- Connects four parallel coils of one motor phase to their supply lead: 42 A continuous, 110 A for 3 s.
- Datum: floor of the groove in an insulating tray, and the motor axis; angles seen from the rear, 90° at the top.
- The groove is 0.8 wide and 3 deep, at 72.7 mean radius.
- Coil ends, 1.5 mm wire, arrive from inside at 18°, 108°, 198° and 288°, 11.3 mm above the datum.
- The lead, 6 mm2 strand, leaves upward at 90°, 9.8 mm above the datum.
- Other coil ends cross over the groove at the 11.3 mm level and must not touch.
- All joints are welded from the rear, then potted in epoxy, class F.
- 6,000 a year.

The current sets the section. The lead joins at the top and the hoop is open at the bottom, so each half feeds two coils with 21 A. Copper strip of 0.6 x 6 mm then carries 5.8 A/mm².

Strip on edge fits the narrow groove, and can be blanked flat with all its forks and rolled afterwards. A ring cut from sheet would waste its middle. The hoop spans 352°; the 8° opening lets it spring into its groove.

At 6 mm high, the hoop stays 4.5 mm below the crossing wires. Only the five forks rise to 13.8 mm, which puts the joints well above the plastic tray during welding. Coil slots are 1.6 mm wide for 1.5 mm wire, and the lead's slot is 3.2 mm. Prongs of 1.5 mm stand on both sides of each slot and give the weld metal to melt.

The part in CadQuery (millimetres):

```python
"""Phase ring U."""

import math
import cadquery as cq

sheet_t, sheets, stack_at = 0.5, 264, 39
stack = sheet_t * sheets
stack_end = stack_at + stack
teeth = 12
tooth_pitch = 360 / teeth
stator_turn = tooth_pitch / 2  # a slot lies on top, under the window for the leads
liner_over = 2.5
bus_count, bus_t, bus_h, bus_angle = 4, 0.6, 6, 352  # each is open, so that it springs to its groove, and fed at its middle: a half carries 21 A
tray_d = 159.8
tray_bore = 142.4
tray_groove = 0.8
tray_floor = 1.2
tray_skirt = liner_over
tray_wall = ((tray_d - tray_bore) / 2 - bus_count * tray_groove) / (bus_count + 1)
bus_radii = [tray_d / 2 - tray_wall - tray_groove / 2 - k * (tray_wall + tray_groove) for k in reversed(range(bus_count))]  # U, W, V, star point
tray_at = stack_end + tray_skirt
bus_at = tray_at + tray_floor
fork_top, fork_prong, fork_turn = 188.5, 1.5, 3  # a coil's two forks stand so many degrees to each side of its tooth
coil_joint_at, coil_slot, lead_joint_at, lead_slot = 186, 1.6, 184.5, 3.2
pin_at = 7.8
power_pins = [(-pin_at, -pin_at), (-pin_at, pin_at), (pin_at, pin_at), (pin_at, -pin_at)]  # A, B, C for U, V, W, and D for earth
phase_leads = [(0, 0, power_pins[0]), (pin_at, 2, power_pins[1]), (-pin_at, 1, power_pins[2])]  # across at the fork, bus ring, pin

coil_ends = [(ring, stator_turn + k * tooth_pitch + way * fork_turn) for k in range(teeth) for ring, way in ((k % 3, 1), (3, -1))]
bus_start = 270 + (360 - bus_angle) / 2


def forks(ring):
    """The forks of one bus ring, as (angle, width of the slot, station of the wire in it)."""
    for_coils = [(angle, coil_slot, coil_joint_at) for k, angle in coil_ends if k == ring]
    return for_coils + [(math.degrees(math.acos(x / bus_radii[ring])), lead_slot, lead_joint_at) for x, k, _ in phase_leads if k == ring]


def arc_strip(r, low, high, start, angle):
    """An upright strip bent about the z axis, from one height to another."""
    return (
        cq.Workplane("XZ")
        .moveTo(r, (low + high) / 2)
        .rect(bus_t, high - low)
        .revolve(angle, (0, 0, 0), (0, 1, 0))
        .rotate((0, 0, 0), (0, 0, 1), start)
    )


def bus_hoop(ring):
    """Its origin is on the edge that stands in the tray."""
    r, high = bus_radii[ring], fork_top - bus_at
    hoop = arc_strip(r, 0, bus_h, bus_start, bus_angle)
    for angle, slot, station in forks(ring):
        span = math.degrees((slot + 2 * fork_prong) / r)
        hoop = hoop.union(arc_strip(r, bus_h, high, angle - span / 2, span))
        wire_slot = (
            cq.Workplane("YZ", origin=(r, 0, high))
            .slot2D(2 * (fork_top - station) + slot, slot, 90)
            .extrude(bus_t, both=True)
            .rotate((0, 0, 0), (0, 0, 1), angle)
        )
        hoop = hoop.cut(wire_slot)
    return hoop


result = bus_hoop(0)
```
